A rod links the finger lever of a chemical valve to its PTFE diaphragm and slides 2.1 mm. From the shoulder where it bears on the diaphragm (7 mm wide, with an M4 hole tapped 7.1 mm deep below), it passes a 7.3 mm bore at 3.8 to 6 mm, flats 14.3 mm apart in an 18 mm bore from 8.1 to 13.1 mm that must stop it turning, a 7 mm guide at 25.5 to 29 mm and an O-ring of 6.5 x 1.5 mm just above. A spring, 13 mm outside and 9.4 mm inside, stands on it at 10.5 mm with 73 to 103 N. The lever, forked 7.2 mm wide, swings half a turn on a 3.05 mm pin at 37.4 mm, and a hard push on it bends the rod with 1,350 Nmm. Fumes, 80 °C, 5,000 a year.

The rod is turned from PEEK. PVDF resists the fumes and is stiff and strong for a fluoropolymer, but at 80 °C it is too weak, as worked out below. The flats are then milled, and the eye is drilled in a jig that locates on them.

The upper shank is 6.9 mm, a close slide in the guide, and plain where the O-ring runs, so no groove weakens it in bending: 1,350 / 32.3 = 42 MPa. That is near PVDF's yield of about 50 at room temperature and far over its 25 or so at 80 °C, so a hard push on a hot valve would bend a PVDF rod for good. PEEK yields at about 70 MPa at 80 °C, 1.7 times the stress. Strong sulphuric and hydrofluoric acid attack PEEK, so a sample has to stand in the fumes first, and a hard push on a hot valve still has to be tested.

A 16.5 mm collar, 2 mm thick, carries the spring, and a 9 mm boss centres it. Flats 14 mm apart on the collar keep a twisted lever from unscrewing the diaphragm. The M4 stud is 6 mm long, with a round-bottomed relief so that the shoulder seats fully.

The 3.1 mm eye leaves about 17 mm², so 103 N pulls with only 6 MPa. The end is a ball, so the lever can swing over it.

CAD program (build123d, mm):

```python
"""Stem, of PEEK: a hard push at 80 C would bend PVDF for good."""

from build123d import *

BASE_H, BODY_H, FLANGE_H, NECK_H = 8, 32, 10.5, 15.5
BONNET_H = FLANGE_H + NECK_H
CAM_D = 11.5
CAM_THROW = 2.5
CAM_R, CAM_UP = CAM_D / 2, CAM_THROW / 2
CAM_GAP = 0.4  # shut, the lever's cam stands this far clear of the housing, so that the whole spring loads the diaphragm
SEAT_Z = 17
LEDGE_Z = 29
WAIST_D = 7
WEB_DROP = 2
TONGUE_H = 1.5
RIM_Z = LEDGE_Z - SEAT_Z
WEB_Z = RIM_Z - TONGUE_H
HUB_Z = WEB_Z - WEB_DROP
KEY_W = 14.3
ROOF_Z = 21
BOSS_D, BOSS_H = 9, 2  # centres the spring's lower end
GUIDE_D = 7
SPRING_L = 17
BONNET_Z = BASE_H + BODY_H
NECK_TOP = BONNET_Z + BONNET_H
PIN_Z = NECK_TOP + CAM_GAP + CAM_R - CAM_UP
STEM_Z = BASE_H + SEAT_Z + HUB_Z
SPRING_Z = BONNET_Z + ROOF_Z - SPRING_L
STEM_D, FOOT_EDGE, EYE_D = GUIDE_D - 0.1, 0.2, 3.1
COLLAR_D, COLLAR_T, COLLAR_FLATS = 16.5, 2, KEY_W - 0.3
STUD_D = 4
STUD_L = 6
STUD_LEAD = 0.5
STUD_RELIEF_D, STUD_RELIEF_L = 3.1, 1
COLLAR_TOP, EYE_Z = SPRING_Z - STEM_Z, PIN_Z - STEM_Z
STEM_L = EYE_Z + STEM_D / 2
UP = (Align.CENTER, Align.CENTER, Align.MIN)


def turned(*points):
    """A solid of revolution about Z from (diameter, z) points."""
    with BuildPart() as solid:
        with BuildSketch(Plane.XZ):
            Polygon(*[(d / 2, z) for d, z in points], align=None)
        revolve(axis=Axis.Z)
    return solid.part


under = COLLAR_TOP - COLLAR_T
with BuildPart() as stem:
    add(turned((0, -STUD_L), (STUD_D - 2 * STUD_LEAD, -STUD_L), (STUD_D, STUD_LEAD - STUD_L), (STUD_D, 0),
               (WAIST_D - 2 * FOOT_EDGE, 0), (WAIST_D, FOOT_EDGE), (WAIST_D, under), (COLLAR_D, under),
               (COLLAR_D, COLLAR_TOP), (BOSS_D, COLLAR_TOP), (BOSS_D, COLLAR_TOP + BOSS_H), (STEM_D, COLLAR_TOP + BOSS_H),
               (STEM_D, EYE_Z), (0, EYE_Z)))
    with Locations((0, 0, EYE_Z)):
        Sphere(STEM_D / 2, arc_size1=0, align=UP)
    with BuildSketch(Plane.XZ):  # round-bottomed thread relief
        with Locations((STUD_RELIEF_D / 2, 0)):
            SlotOverall(WAIST_D, STUD_RELIEF_L, align=(Align.MIN, Align.MAX))
    revolve(axis=Axis.Z, mode=Mode.SUBTRACT)
    Box(COLLAR_FLATS, 2 * COLLAR_D, 3 * STEM_L, mode=Mode.INTERSECT)
    with Locations(Plane((0, 0, EYE_Z), z_dir=(0, 1, 0))):
        Hole(EYE_D / 2)

result = stem.part
```
